- Squeezes two copper blades onto a fixed contact between them, with about 110 N on each blade.
- Datum: the line through two facing pits in the blades' outer faces.
- With the switch closed, the pit floors are 10 mm apart. Each floor is 3.5 mm across and 0.5 mm below the blade's face.
- The blades' front edges are 20 mm forward of the datum. The clip must reach round them without touching.
- Between the blades stands a steel arm, 3 mm thick, with a 6 mm hole 26 mm forward of the datum. The clip passes through it and is carried by it.
- A second clip works 15 mm away along the blades.
- Beside the blades there is 20 mm of room each way from the middle.
- Dry cabinet air, warm copper. 30,000 a year.

One bent wire can do the whole job: its back passes through the arm's hole and its two tips press inward. The wire is 3 mm spring steel, which fits the 3.5 mm pit floors. A 0.3 mm chamfer on each tip helps it drop in.

The back is a half circle of 14.5 mm radius. It clears the blades' front edges by about 3 mm. Each leg then turns through a 9.5 mm radius, so the tips stand square on the pit floors, 10 mm apart.

At the back the bending moment is 110 N × 26 mm = 2.86 Nm. On 3 mm wire that is about 1,080 MPa, so the clip must be hardened and tempered. It is bent soft first, with its back 8 degrees further closed than it sits, and that difference supplies the force. A zinc flake coating protects it. Electroplated zinc would bring hydrogen into steel this hard, and the clip could then crack under its steady load.

The model, in build123d:

```python
"""Spring clip, drawn as it sits on the closed blades, not as bent.

The origin is the centre of the back's half circle, 11.5 mm forward of the line through the pits;
x points forward and y across the blades.
"""

from build123d import *

TONGUE_T = 4
BLADE_T = 3
EMBOSS = 0.5
BLADE_OUT = TONGUE_T / 2 + EMBOSS + BLADE_T
WIRE, CLIP_R, CLIP_AT, CLIP_CHAMFER = 3, 14.5, 11.5, 0.3
TIP_R = CLIP_R - BLADE_OUT + EMBOSS  # the clip's tips stand square on the floors of their pits

with BuildPart() as clip:
    with BuildLine():
        back = CenterArc((0, 0), CLIP_R, 0, 90)
        leg = Line(back @ 1, (TIP_R - CLIP_AT, CLIP_R))
        JernArc(leg @ 1, leg % 1, TIP_R, 90)
    with BuildSketch(Plane(back @ 0, z_dir=back % 0)):
        Circle(WIRE / 2)
    sweep()
    chamfer(clip.faces().filter_by(GeomType.PLANE).sort_by(Axis.X)[0].edges(), CLIP_CHAMFER)
    mirror(about=Plane.XZ)

result = clip.part
```
